- Gate of a DN80 valve for sewage with rags; slides 110 up to open.
- Heights from the pipe axis, valve shut.
- Outlet side: bearing ring, bore 88.2 with a 0.2 chamfer, outside 97.4. Inside it a rubber lip, 88 across, stands 1 mm into the blade's path, 1.3 under pressure.
- Guide groove: 99.4 wide, round floor 57 below the axis.
- Packing from 105 to 120, gland up to 141. Both need a parallel section at either end of the stroke.
- Drive: 10 mm pin at 158, in a fork 7.6 wide that closes 12 above the pin. Push 7.1 kN, pull 6.6 kN.
- 16 bar on the inlet face, also part open.
- Yearly need: 1,500.

Part open, the blade is a strip about 92 mm long under 1.6 MPa. At 7 mm thick that gives 207 MPa, just under the yield of 304; 6 mm would give 282. I laser cut it from 8 mm plate, then face and grind it, since the packing and lip need flat, smooth faces.

It is 98 wide with a round tip, 3 mm clear of the groove floor, and its edges are rounded to 1.5 for the packing. A 45° bevel, 3.5 mm, on the inlet side cuts rags. On the seat side a 20° lead, 5 long, is 1.8 deep and so slides over the lip. Both fade out round the tip, so they stay below the packing when open.

Above the gland the sides slope in to a 30 mm head that fits the fork. The 10.1 hole has 6 mm of metal above it: 6.6 kN over two shear faces is about 80 MPa.

The part in CadQuery (millimetres):

```python
"""Blade. The seat side is z = 0."""

from math import radians, tan
import cadquery as cq

BLADE_W, BLADE_T, TIP_Z, BEVEL, BEVEL_RISE, LEAD = 98, 7, -5, 3.5, 6, (5, 20)  # lead: length, angle
EDGE_R = 1.5
PIN_Z = 158
PIN_HOLE = 10.1
BLADE_HEAD = (30, 11)
SHOULDER_Z = 146
BLADE_CORNER = 8


def half_turned(*points):
    """Half a solid of revolution, on the tip side of y = BEVEL_RISE, through (diameter, z) points."""
    return (
        cq.Workplane("XZ", origin=(0, BEVEL_RISE, 0))
        .polyline([(d / 2, z) for d, z in points])
        .close()
        .revolve(180, (0, 0, 0), (0, -1, 0))
    )


def blade_blank():
    """About the centre of the round tip."""
    half, (width, height), shoulder = BLADE_W / 2, BLADE_HEAD, SHOULDER_Z - TIP_Z
    top = PIN_Z - TIP_Z + height
    return (
        cq.Workplane("XY")
        .moveTo(half, 0)
        .lineTo(half, shoulder)
        .lineTo(width / 2, top)
        .lineTo(-width / 2, top)
        .lineTo(-half, shoulder)
        .lineTo(-half, 0)
        .threePointArc((0, -half), (half, 0))
        .close()
        .extrude(BLADE_T)
        .edges("|Z")
        .edges(cq.selectors.BoxSelector((-BLADE_W, 1, -1), (BLADE_W, top + 1, BLADE_T + 1)))
        .fillet(BLADE_CORNER)
    )


bevel_d, lead_d, flare = BLADE_W + 2 * (BEVEL_RISE - BEVEL), BLADE_W + 2 * (BEVEL_RISE - LEAD[0]), 2 * BLADE_T
bevel = half_turned((bevel_d, BLADE_T), (bevel_d + flare, 0), (bevel_d + flare, BLADE_T))
lead = half_turned((lead_d, 0), (lead_d + flare, 0), (lead_d + flare, BLADE_T * tan(radians(LEAD[1]))))

blade = (
    blade_blank()
    .faces("|Z")
    .edges()
    .fillet(EDGE_R)
    .cut(bevel)
    .cut(lead)
    .moveTo(0, PIN_Z - TIP_Z)
    .circle(PIN_HOLE / 2)
    .cutThruAll()
)

result = blade
```
